An encoder that rides on a motor's shaft must follow up to 0.05 mm of runout and 0.2 mm of end play, yet must not turn, or its position signal is wrong. The part that holds it, needed 10,000 times a year, is centred on the shaft's axis: it is screwed to two fixed posts 28 mm either side along X and to the encoder's two 7 mm pads 16 mm either side along Y, all with M3 screws and all in one plane, and an 11 mm sleeve turns through its middle. The sleeve's 14 mm collar turns with it and ends level with the plate's face on the posts' side; the plate is fitted over this collar. For setting, the encoder must turn about 4° either way before the post screws are tightened; the cover around it leaves a 65 mm circle, and the motor runs at 3,000 rpm for 20,000 h.

Following in two directions without turning asks for two pairs of parallel links at right angles. I cut both pairs into one flat plate of 0.3 mm hard stainless 301, so there are no joints to wear, and one press stroke makes it.

Slits 35 mm long leave 1 mm wide links that carry the frame from its feet and give along X. Slits 32 mm long do the same for the encoder's tongues along Y. A link at the feet is about 12 mm long: 12 x 190,000 x 0.025 / 12³ = 33 N/mm. Four of them make about 130 N/mm, or 6 to 7 N at 0.05 mm, which the encoder's bearings can bear. Twisting would have to stretch links lengthwise, so the plate resists it. End play only bends the thin sheet.

Slots in the feet give 2 mm of travel each way, about 4° at 28 mm. The 16 mm bore clears the turning sleeve, and its collar by 1 mm all round.

The part in build123d (millimetres):

```python
"""Spring plate. A stiff frame that hangs on its feet by links along Y, and holds the encoder by links along X: it gives both ways, but doesn't turn."""

from build123d import *

SCREWS = {2.5: (4.5, 2.5, 2, 0.45, 2.9), 3: (5.5, 3, 2.5, 0.5, 3.4), 4: (7, 4, 3, 0.7, 4.5)}
small_screw = 3
post_circle = 56
spring_t = 0.3
spring_size = (50, 40)
spring_bore = 16
spring_foot = (7.3, 11)
link_w, slit_w, slit_lengths = 1, 1, (32, 35)  # the plate's links; the slits under those to the encoder, and those to the feet
foot_slot = 4  # travel of each foot, for setting the commutation zero
encoder_pad_r = 3.5
encoder_circle = 32


def tongue(r, top):
    """Round below the encoder's screw, and straight from there up to top."""
    y = encoder_circle / 2
    with BuildSketch() as outline:
        with BuildLine():
            Polyline((r, y), (r, top), (-r, top), (-r, y))
            ThreePointArc((-r, y), (0, y - r), (r, y))
        make_face()
    return outline.sketch


slit_x, slit_y = (size / 2 - link_w - slit_w / 2 for size in spring_size)
with BuildSketch() as slit:
    with Locations((0, slit_y)):
        SlotOverall(slit_lengths[0], slit_w)
    add(tongue(encoder_pad_r + slit_w, slit_y))
    add(tongue(encoder_pad_r, spring_size[1]), mode=Mode.SUBTRACT)
    fillet(slit.vertices().filter_by(lambda v: v.Y > encoder_circle / 2 + 1 and abs(v.X) < 2 * encoder_pad_r), 0.4)
with BuildPart() as plate:
    with BuildSketch() as outline:
        RectangleRounded(*spring_size, 1.5)
        with PolarLocations(slit_x + (slit_w + spring_foot[0]) / 2, 2):
            Rectangle(*spring_foot)
        for group, r in ((-1, 2), (0, 0.5)):
            fillet(outline.vertices().filter_by(lambda v: abs(v.Y) < spring_foot[1]).group_by(lambda v: round(abs(v.X), 2))[group], r)
        Circle(spring_bore / 2, mode=Mode.SUBTRACT)
        with PolarLocations(0, 2):
            add(slit.sketch, mode=Mode.SUBTRACT)
        with PolarLocations(slit_x, 2):
            SlotOverall(slit_lengths[1], slit_w, rotation=90, mode=Mode.SUBTRACT)
        with PolarLocations(encoder_circle / 2, 2, 90):
            Circle(SCREWS[small_screw][4] / 2, mode=Mode.SUBTRACT)
        with PolarLocations(post_circle / 2, 2):
            SlotCenterToCenter(foot_slot, SCREWS[small_screw][4], rotation=90, mode=Mode.SUBTRACT)
    extrude(amount=spring_t)

result = plate.part
```
